Needed: 50,000 a year of the bracket that closes a servo motor's frame at the rear, holds the rear bearing and carries the encoder. z = 0 is the frame's end, rearward positive; +y is up.

- Frame bore: 54 mm.
- Bearing: 28 mm outside, from z = −8.5 to −0.5, free to slide, with 68 N across it. Springs behind it need 2.5 mm and push with 91 N.
- Shaft: 11.8 mm where it passes out.
- Four M3 tie screws at (−14.8, 25.7) and quarter turns, heads seated at z = 4.
- Cover bosses, 6.4 mm across, stand on the frame at (15, 26) and quarter turns.
- Encoder housing: seated at z = 4, round a 17 mm register up to 1.5 mm high, on which it shifts 0.4 mm each way until its sensor reads evenly, with M2.5 screws at (±23.2, 0).
- An earth wire comes through at the top, is laid in sideways, and is screwed down from behind with an M3 at 45 degrees, radius 23.2.

The bracket has a hub, ribs, bosses and cut-outs in one piece, so I die cast it in A380 and turn what must be true, such as the spigot, bearing seat and the face under the encoder.

The spigot is 53.98 mm, for 0.02 mm of play in the frame. The bearing's hub reaches 8.5 mm into the motor, with a 28 mm bore that ends at z = 2, which leaves the springs their 2.5 mm. The shaft passes a 13 mm hole with 0.6 mm all round.

The plate is 4 mm thick at the rim and cored to a 2.8 mm web, with five ribs from hub to rim. Four ears reach out to the tie screws, and 7.2 mm scallops clear the cover's bosses.

At the top a 7 mm notch is open at the rim, so the earth wire lies in it as the bracket goes on; no rib stands there. Bosses under the encoder and earth screws give their threads length.

The model, in CadQuery:

```python
"""Rear bracket."""

import math
import cadquery as cq

REAR_AT = 90.5
LEAD_IN = 0.4
SPIGOT_PLAY = 0.02
TIE_X, TIE_Y = 14.8, 25.7  # tie screws in four of the eight lobes of the frame's section
COVER_X, COVER_Y = 15, 26  # cover screws in the other four
TIE_HOLE = 3.3
CORE_DRAFT = 3
SPIGOT_BORE = 49.2
REAR_BEARING = (12, 28, 8, 17.1, 0.3)  # 6001; it passes the stator's bore
REAR_BEARING_AT = 82
WAVE_T = 0.3
WAVE_H = 1.9
WAVES = 3  # nested: 91 N, more than the rated thrust
WAVE_ROOM = WAVE_H + (WAVES - 1) * WAVE_T
STATOR_D = 54
REAR_D, REAR_T, REAR_SPIGOT_H, REAR_WEB_AT = 54.4, 4, 2.5, 1.2
EAR_W, SCALLOP_D = 5.6, 7.2
REAR_HUB_D, REAR_HUB_H, REAR_DRAFT = 34, 8.5, 2
REAR_RIB_W, REAR_RIB_H, REAR_RIBS = 2, 3.2, (45, 135, 225, 270, 315)
REAR_BOSS_D = 6.4
EARTH_CIRCLE = 46.4
EARTH_ANGLE = 45
EARTH_NOTCH_W, EARTH_NOTCH_R = 7, 21.5  # the earth core lies in it as the bracket goes on, and is screwed down from behind
RING_CLEAR_D, RING_CLEAR, SHAFT_HOLE = 19.5, 0.5, 13
REGISTER_D, REGISTER_H = 17, 1.5
HOUSING_CIRCLE = 46.4


def tan(degrees):
    return math.tan(math.radians(degrees))


def polar(radius, degrees):
    return radius * math.cos(math.radians(degrees)), radius * math.sin(math.radians(degrees))


def pinwheel(x, y):
    return [(x, y), (-y, x), (-x, -y), (y, -x)]


TIES, COVER_SCREWS = pinwheel(-TIE_X, TIE_Y), pinwheel(COVER_X, COVER_Y)
TIE_R = math.hypot(TIE_X, TIE_Y)
TIE_ANGLE = math.degrees(math.atan2(TIE_Y, -TIE_X))
HOUSING_SCREWS = [(HOUSING_CIRCLE / 2, 0), (-HOUSING_CIRCLE / 2, 0)]
EARTH = polar(EARTH_CIRCLE / 2, EARTH_ANGLE)


def outline(points):
    """A closed face through (x, y) or (x, y, corner radius)."""
    face = cq.Sketch().polygon([p[:2] for p in points + points[:1]])
    for x, y, radius in (p for p in points if len(p) == 3):
        face = face.reset().vertices(cq.selectors.NearestToPointSelector((x, y, 0))).fillet(radius)
    return face.reset()


def turned(points):
    """A body of revolution about z through (r, z) or (r, z, corner radius)."""
    return cq.Workplane("XZ").placeSketch(outline(points)).revolve(360, (0, 0, 0), (0, 1, 0))


def eared_disc(radius, width):
    """The outline of a disc with four round-ended ears at the tie screws."""
    root = math.degrees(math.asin(width / 2 / radius))
    end_r, end = math.hypot(TIE_R, width / 2), math.degrees(math.atan2(width / 2, TIE_R))
    disc = cq.Workplane("XY").moveTo(*polar(radius, TIE_ANGLE - root))
    for angle in (TIE_ANGLE + 90 * i for i in range(4)):
        disc = (
            disc.lineTo(*polar(end_r, angle - end))
            .threePointArc(polar(TIE_R + width / 2, angle), polar(end_r, angle + end))
            .lineTo(*polar(radius, angle + root))
            .threePointArc(polar(radius, angle + 45), polar(radius, angle + 90 - root))
        )
    return disc.close()


def earth_notch(top):
    """Open at the rim, and cored from the hub's side up to top."""
    section = cq.Sketch().rect(EARTH_NOTCH_W, 2 * EARTH_NOTCH_W).vertices().fillet(EARTH_NOTCH_W / 3).reset()
    return (
        cq.Workplane("XY", origin=(0, EARTH_NOTCH_R + EARTH_NOTCH_W, -REAR_SPIGOT_H))
        .placeSketch(section)
        .extrude(REAR_SPIGOT_H + top, taper=CORE_DRAFT)
    )


def rear_bracket_body():
    """A ribbed plate with its ears, spigot, hub and register; z = 0 lies on the frame's end."""
    spigot, hub, c = (STATOR_D - SPIGOT_PLAY) / 2, REAR_HUB_D / 2, LEAD_IN
    lean = tan(REAR_DRAFT)
    bracket = eared_disc(REAR_D / 2, EAR_W).extrude(REAR_T, taper=REAR_DRAFT)
    # the cover's bosses stand in these
    bracket = bracket.cut(
        cq.Workplane("XY").pushPoints(COVER_SCREWS).circle(SCALLOP_D / 2).extrude(REAR_T, taper=-REAR_DRAFT)
    )
    bracket = bracket.union(turned([(0, 0), (0, -REAR_SPIGOT_H), (spigot - c, -REAR_SPIGOT_H), (spigot, c - REAR_SPIGOT_H), (spigot, 0)]))
    room = REAR_WEB_AT + REAR_SPIGOT_H
    bracket = bracket.cut(turned([(0, -REAR_SPIGOT_H), (SPIGOT_BORE / 2, -REAR_SPIGOT_H), (SPIGOT_BORE / 2 - room * tan(CORE_DRAFT), REAR_WEB_AT, 0.8), (0, REAR_WEB_AT)]))
    bracket = bracket.union(turned([(0, -REAR_HUB_H), (hub - (REAR_HUB_H + REAR_WEB_AT) * lean, -REAR_HUB_H), (hub, REAR_WEB_AT, 0.8), (hub + 1, REAR_WEB_AT), (hub + 1, REAR_T), (0, REAR_T)]))
    for angle in REAR_RIBS:
        bracket = bracket.union(
            cq.Workplane("XY", origin=(0, 0, REAR_WEB_AT))
            .transformed(rotate=(0, 0, angle))
            .center((REAR_HUB_D + SPIGOT_BORE) / 4, 0)
            .rect((SPIGOT_BORE - REAR_HUB_D) / 2 + 2, REAR_RIB_W)
            .extrude(-REAR_RIB_H, taper=CORE_DRAFT)
        )
    bracket = bracket.union(
        cq.Workplane("XY", origin=(0, 0, REAR_WEB_AT))
        .pushPoints([*HOUSING_SCREWS, EARTH])
        .circle(REAR_BOSS_D / 2)
        .extrude(-room, taper=CORE_DRAFT)
    )
    top = REAR_T + REGISTER_H
    bracket = bracket.union(turned([(0, REAR_T), (REGISTER_D / 2, REAR_T), (REGISTER_D / 2, top - c), (REGISTER_D / 2 - c, top), (0, top)]))
    return bracket.cut(earth_notch(top))


seat, c, top = REAR_BEARING[1] / 2, LEAD_IN, REAR_T + REGISTER_H
floor = REAR_BEARING_AT + REAR_BEARING[2] + WAVE_ROOM - REAR_AT
bracket = rear_bracket_body().cut(
    turned([(0, -REAR_HUB_H), (seat + c, -REAR_HUB_H), (seat, c - REAR_HUB_H), (seat, floor), (RING_CLEAR_D / 2, floor), (RING_CLEAR_D / 2, floor + RING_CLEAR),
            (SHAFT_HOLE / 2, floor + RING_CLEAR), (SHAFT_HOLE / 2, top), (0, top)])
)
bracket = (
    bracket.copyWorkplane(cq.Workplane("XY", origin=(0, 0, top)))
    .pushPoints(TIES)
    .hole(TIE_HOLE)
    .pushPoints(HOUSING_SCREWS)
    .hole(2.5)
    .pushPoints([EARTH])
    .hole(3)
)

result = bracket
```
